A folding plate on a robot's deck shuts itself onto a fixed catch, 62 mm from the plate's hinge. The plate carries an arm whose joint slips at 37 N m, so the catch is pulled straight up with 37 / 0.062 = 600 N. Heights count from the deck's top. Below it are a 2.2 mm lid with a 4.5 mm hole and then an M4 thread, 8 mm deep. Above it the plate has a hole 7.6 mm across and 8.6 deep. In that hole a sprung slide crosses, its underside at a height of 1.05, with a slot 3.1 mm wide below a height of 4.9 and 5.2 mm wide above it. A 45° ramp on the slide must be pushed back as the plate comes down. Expect mud and water; 600 a year.

The slide's slot has to catch under a head, so this is a headed stud. I turn it from 303 stainless bar, which lives in mud without a coating.

The neck is 2.7 mm across and has 0.2 mm of play on each side in the 3.1 mm slot. It is the weakest section: 600 N / 5.7 mm² = 105 MPa, about half of what 303 yields at. The head is 4.8 mm across, with its underside 5 mm above the deck. Its edge is rounded to 2.2 mm, so it slides on the ramp and pushes the latch back. Its top, at 7.8 mm, clears the hole's end by 0.8.

At the foot a hexagon, 6 mm across flats and 0.9 high, takes a socket and bears on the lid. Its corners pass the 7.6 mm hole, and its top stays 0.15 mm under the slide. The M4 thread reaches 9 mm down, which puts 6.8 mm of it below the lid.

The model, in CadQuery:

```python
"""Latch stud."""

import math
import cadquery as cq

# Half a section in (radius, z)
stud = (
    cq.Workplane("XZ")
    .moveTo(0, -9)
    .lineTo(1.5, -9)
    .lineTo(2, -8.5)
    .lineTo(2, -1.3)
    .lineTo(1.5, -1.3)
    .lineTo(1.5, 0)
    .lineTo(3.45, 0)
    .lineTo(3.45, 0.9)
    .lineTo(1.35, 0.9)
    .lineTo(1.35, 5)
    .lineTo(2.4, 5)
    .lineTo(2.4, 5.6)
    .tangentArcPoint((0.2, 7.8), relative=False)
    .lineTo(0, 7.8)
    .close()
    .revolve(360, (0, 0, 0), (0, 1, 0))
)

# for a socket
around_hexagon = (
    cq.Workplane("XY")
    .circle(10 / 2)
    .polygon(6, 6 / math.cos(math.radians(30)))
    .extrude(0.9)
)
stud = stud.cut(around_hexagon)

result = stud
```
